At the front of each rubber track a wheel turns freely on a fixed 25 mm axle, and this part is the wheel's hub. It carries two sealed 6205 bearings (25 x 52 x 15 mm), whose outer rings turn with it, and sits between yoke arms 85.1 mm apart, with 4 mm of spacer and shim at each end; a 15.9 mm thick wheel disc is welded round it, with its middle plane 52 mm from the hub's inner end. The wheel may take half the machine's weight, 3.5 kN, when it climbs over an edge, in mud and concrete dust, and 120 hubs are needed a year.

The yoke leaves 77.1 mm for the hub, and I use all of it, because the further apart the bearings stand, the better they resist a track that pulls sideways.

The hub is turned from S355 tube, which welds well to the disc. Outside it is a plain 69 mm cylinder, so the disc slides on to any place. A 44 mm bore runs through the middle and leaves a 4 mm shoulder behind each bearing.

The disc's edge lies only 2 mm from the outer bearing's seat, and the weld will pull that seat out of round. Both seats are therefore bored after welding, 15 mm deep. Their size is 51.98 mm, a light press, as an outer ring that turns with its load would creep in a loose seat. Over the bearings 8.5 mm of wall remain. Small chamfers lead the rings in.

The model, in build123d:

```python
"""Idler hub."""

from build123d import *

T8 = 7.94
T10 = 9.53
YOKE_PLAY = 3
TUB_IN = 170
TUB_OUT = TUB_IN + T10
FRAME_IN = 283.5
FRAME_GAP = FRAME_IN - TUB_OUT
IDLER_SPACER, IDLER_SHIM, BEARING_6205 = 3, 1, (25, 52, 15)  # the shims are chosen to suit the welded yoke; the bearings are sealed on both sides
IDLER_SEAT = BEARING_6205[1] - 0.02  # N7, as the outer ring turns under load
YOKE_GAP = FRAME_GAP - YOKE_PLAY - 2 * T8
IDLER_HUB_D, IDLER_HUB_LENGTH = 69, YOKE_GAP - 2 * (IDLER_SPACER + IDLER_SHIM)


def half_section(*points):
    """A turned piece's section (r, z), to be revolved about Z."""
    return Plane.XZ * Face(Wire.make_polygon(points))


seat, width, end = IDLER_SEAT / 2, BEARING_6205[2], IDLER_HUB_LENGTH
with BuildPart() as part:
    revolve(half_section((seat + 0.5, 0), (IDLER_HUB_D / 2, 0), (IDLER_HUB_D / 2, end), (seat + 0.5, end), (seat, end - 0.5), (seat, end - width), (22, end - width),
                         (22, width), (seat, width), (seat, 0.5)), Axis.Z)

result = part.part
```
